Three of these hold a tool handle together. Each clamps two nickel-plated steel strips, 3 mm thick with 6.2 mm holes, onto a plastic web 4.5 mm thick with a 6.4 mm hole. Take the middle of the web as datum: the strips' outer faces are at 5.25 mm on both sides.

The strips are 19 mm wide. On one side a steel plate passes 8.7 mm from the datum and can rock towards the handle by about 0.4 mm, so the joint must stay clear of it. Two of the three sit under the user's palm. The hand pulls up to 250 N across the handle. The plastic must not be crushed or split when the joint is made. Damp workshop; 60,000 a year.

The load is small: 250 N on one 6 mm shank in double shear is under 5 MPa. Fitting it without harm to the plastic matters more. I use soft C10C wire, cold headed at one end, and spin the tail over on an orbital riveter with a depth stop. A straight press would need far more force and would swell the shank in the web.

The grip is 10.5 mm. Each set head is 9.6 mm across and 2 mm high, so it ends 7.25 mm from the datum and leaves 1.45 mm to the passing plate, or about 1 mm when that rocks. A 0.8 mm radius on the rim keeps it kind to the palm, and each head has a shallow dish, 7 mm across.

It is nickel plated like the strips, so that rivet and strip do not corrode each other in the damp. Spinning the tail out from 6 to 9.6 mm cracks its nickel, though, and steel bared beside nickel rusts first, so the spun head gets a coat of clear lacquer once it is set.

The part in FreeCAD (millimetres):

```python
"""Rivet. As set, about the middle of its grip."""

import FreeCAD as App
import Part
from FreeCAD import Vector

SIDE_T = 3
GAP = 4.5  # between the steel strips: the thickness of the plastic web
GRIP = GAP + 2 * SIDE_T
RIVET_D, HEAD_D, HEAD_H, HEAD_R = 6, 9.6, 2, 0.8
DISH_D, DISH_DEPTH = 7, 0.2  # in each head

top = GRIP / 2 + HEAD_H

shank = Part.makeCylinder(RIVET_D / 2, GRIP / 2)
head = Part.makeCylinder(HEAD_D / 2, HEAD_H, Vector(0, 0, GRIP / 2))
rim = [e for e in head.Edges if e.CenterOfMass.z > top - 0.001]
head = head.makeFillet(HEAD_R, rim)
dish = Part.makeCylinder(DISH_D / 2, DISH_DEPTH, Vector(0, 0, top - DISH_DEPTH))

half = shank.fuse(head).cut(dish)
rivet = half.fuse(half.mirror(Vector(0, 0, 0), Vector(0, 0, 1)))

result = rivet
Part.show(result)
```
